A cable climbs the back of an upright actuator in a robot's wrist and plugs in near its top. It needs a cover that guides it and shields the plug. Datum: the centre of the actuator's rear face, which looks up; y rearward.

- Actuator: Ø56, 44.5 mm long, standing on a wider seat. M3 threads, 5 mm deep, at (±13.4, 13.4) in its top.
- Socket: in the rear side, 15 mm wide, 3.4 mm below the top. The plug's wires turn down at once and reach y = 33.
- Cable: 6 mm, arriving from behind, about 12 mm above the seat.
- Another cover takes the top forward of y = 7.
- With the hand tilted right up, the forearm's clips come to y = 41.7.
- Cover off with a hex key for service. 400 a year.

The shape is a hook: half a cap on top of the actuator and a spine down its back. Printed in PA12 powder, it comes out in one piece with its hollow channel. The channel and the cable's opening are both open at the bottom, so with some draft a plain two-part mould without slides would do too, but 400 a year would hardly repay it.

The channel is 15 mm wide like the socket and runs back to y = 34.8, so the turned-down wires clear its wall by 1.8 mm. Side walls are 1.75 mm thick and the lower back wall 1.4 mm. At the top the spine reaches y = 38.5, 3.2 mm short of the forearm's clips.

The lowest 18 mm of the back wall is left open so the cable can enter from behind. The spine ends 0.3 mm above the seat and stands 0.2 mm off the actuator's body, so only the cap locates it.

The cap is 7 mm thick and stops at y = 7.3. Two M3×8 screws with sunk heads hold it, with 4 mm in the threads.

The model, in build123d:

```python
"""Yaw cable duct."""

from math import cos, radians, sin
from build123d import *

CLEAR = 3.4
HEAD_BORE = 6
HEAD_H = 3
SMALL_R = 28
SMALL_L = 44.5
REAR_PCD, REAR_ANGLES = 38, range(45, 360, 90)
SOCKET_W = 15
SEAM = 0.15
YAW_DUCT_H = 7
YAW_DUCT_W = 18.5
YAW_SPLIT = 7
UP = (Align.CENTER, Align.CENTER, Align.MIN)
DOWN = (Align.CENTER, Align.CENTER, Align.MAX)


def polar(r, angle):
    return r * cos(radians(angle)), r * sin(radians(angle))


def circle_of(d, angles, z=0, turn=0):
    """Places on a bolt circle."""
    return [Pos(*polar(d / 2, a + turn), z) for a in angles]


def drill(places, d, depth):
    with Locations(*places):
        Cylinder(d / 2, depth, align=DOWN, mode=Mode.SUBTRACT)


def counterbore(places, through, deep=HEAD_H):
    drill(places, CLEAR, through)
    drill(places, HEAD_BORE, deep)


def rounded(points, r=0):
    """A polygon with its corners rounded."""
    if sum(a[0] * b[1] - a[1] * b[0] for a, b in zip(points, points[1:] + points[:1])) < 0:
        points = points[::-1]
    with BuildSketch() as s:
        Polygon(*points, align=None)
        if r:
            fillet(s.vertices(), r)
    return s.sketch


low = 0.3 - SMALL_L
with BuildPart() as p:
    Cylinder(SMALL_R, YAW_DUCT_H, align=UP)
    split(bisect_by=Plane((0, YAW_SPLIT + 2 * SEAM, 0), z_dir=(0, 1, 0)))
    with BuildSketch(Plane.YZ) as spine:
        add(rounded([(24, YAW_DUCT_H), (38.5, YAW_DUCT_H), (38.5, -4), (36.2, -13), (36.2, low), (24, low)]))
        fillet(spine.vertices().group_by(Axis.X)[-1], 2.5)
    extrude(amount=YAW_DUCT_W / 2, both=True)
    Cylinder(SMALL_R + 0.2, SMALL_L, align=DOWN, mode=Mode.SUBTRACT)
    with Locations((0, SMALL_R)):
        Box(SOCKET_W, 13.6, SMALL_L, align=DOWN, mode=Mode.SUBTRACT)
    with BuildSketch(Plane.XZ.offset(-SMALL_R)), Locations((0, low)):
        RectangleRounded(SOCKET_W, 36, 3)  # cable's way out
    extrude(amount=-12, mode=Mode.SUBTRACT)
    counterbore(circle_of(REAR_PCD, REAR_ANGLES[:2], YAW_DUCT_H), YAW_DUCT_H)

result = p.part
```
